Covering the front of a toy robot's infrared sensor, this window passes light at 940 nm and hides what lies behind. It is fixed for good in a round rebate, 13.2 mm across and 1 mm deep, in the sensor's front plate; the rebate's floor is the datum. Behind it, flush with the floor, end two black wells 3.2 mm across, 2.7 mm either side of the centre, one for the emitter and one for the receiver. Three fingers round the plate stand 9.2 mm above the datum. Children will touch and knock it. 20,000 are needed yearly.

Polycarbonate can be coloured black to the eye and still pass 940 nm, and it stands knocks, so the lens is moulded in it.

It is 13 mm across, which leaves 0.1 mm all round in the rebate for glue. The back is flat and lies on the rebate's floor and on the ends of both wells, so little light can cross from one to the other behind it.

The rim is 1 mm thick, flush with the plate, with no edge for a fingernail. From there the front rises 1.2 mm in a dome of 17 mm radius. Its crown is 2.2 mm above the datum and so 7 mm below the fingers' tips, which take a flat knock first.

The shape is round and has no undercut; the rim has slight draft, and the mould opens and shuts.

The model, in FreeCAD:

```python
"""Infrared lens."""

import math

import FreeCAD as App
import Part
from FreeCAD import Vector

LENS_D = 13
LENS_SEAT = 1.2
NOSE_PLATE = 2.2


def make_infrared_lens():
    """A shallow dome on z = 0, glued into the nose's rebate."""
    r, rim = LENS_D / 2, NOSE_PLATE - LENS_SEAT
    start, end = Vector(r - 0.03, 0, rim), Vector(0.6, 0, rim + 1.2)
    outline = Part.makePolygon([
        end,
        Vector(0, 0, rim + 1.2),
        Vector(0, 0, 0),
        Vector(r, 0, 0),
        start,
    ])

    # the dome bulges outwards from its chord, with a radius of 17
    chord = end - start
    sagitta = 17 - math.sqrt(17**2 - (chord.Length / 2) ** 2)
    outward = Vector(chord.z, 0, -chord.x).normalize()
    middle = (start + end) * 0.5 + outward * sagitta
    dome = Part.Arc(start, middle, end).toShape()

    profile = Part.Face(Part.Wire(outline.Edges + [dome]))
    return profile.revolve(Vector(0, 0, 0), Vector(0, 0, 1), 360)


result = make_infrared_lens()
Part.show(result)
```
